The slew column of a subsea arm stands in an oil-filled drum on top of a gear housing, and this part closes the drum's underside and carries it on the housing. The housing's roof is a steel plate of 280 × 370 mm with a central 190 mm opening, through which a 156 mm pinion is lowered; the drum's steel shell, 440 mm outside with a 12.7 mm wall, stands on the part, concentric with that opening, and all three are joined for good and oil-tight. A bearing in the drum pushes sideways with up to 15 kN, 155 mm above the part, while 5.4 kN presses down through the shell; the oil is 0.5 bar above the surrounding sea, and 12 are needed a year.

The shell is wider than the housing, so the part is a flat ring that bridges the overhang. It is laser-cut from S355 plate, which welds to both neighbours and needs no machining. The outside is 440 mm, flush with the shell.

The bore is 220 mm. That clears the pinion, and leaves a 15 mm ledge of the roof showing all round, where an inner fillet can be run.

Thickness follows from the overhang. The sideways push makes 15 × 0.155 = 2.3 kN m, which is about 16 N per mm of shell at the worst point, and the weight adds 4. On the long side the shell's wall stands 74 mm beyond the roof's edge: 6 × 20 × 74 / 12.7² = 55 MPa. That is comfortable beside a weld in 12.7 mm plate. Half the thickness would see four times as much.

CAD program (FreeCAD, mm):

```python
"""Drum floor."""

import FreeCAD as App
import Part
from FreeCAD import Vector

T13 = 12.7
DRUM_D = 440
DRUM_WAY = 190


def make_drum_floor():
    disc = Part.makeCylinder(DRUM_D / 2, T13)
    bore = Part.makeCylinder((DRUM_WAY + 30) / 2, T13 + 2, Vector(0, 0, -1))
    return disc.cut(bore)


result = make_drum_floor()
Part.show(result)
```
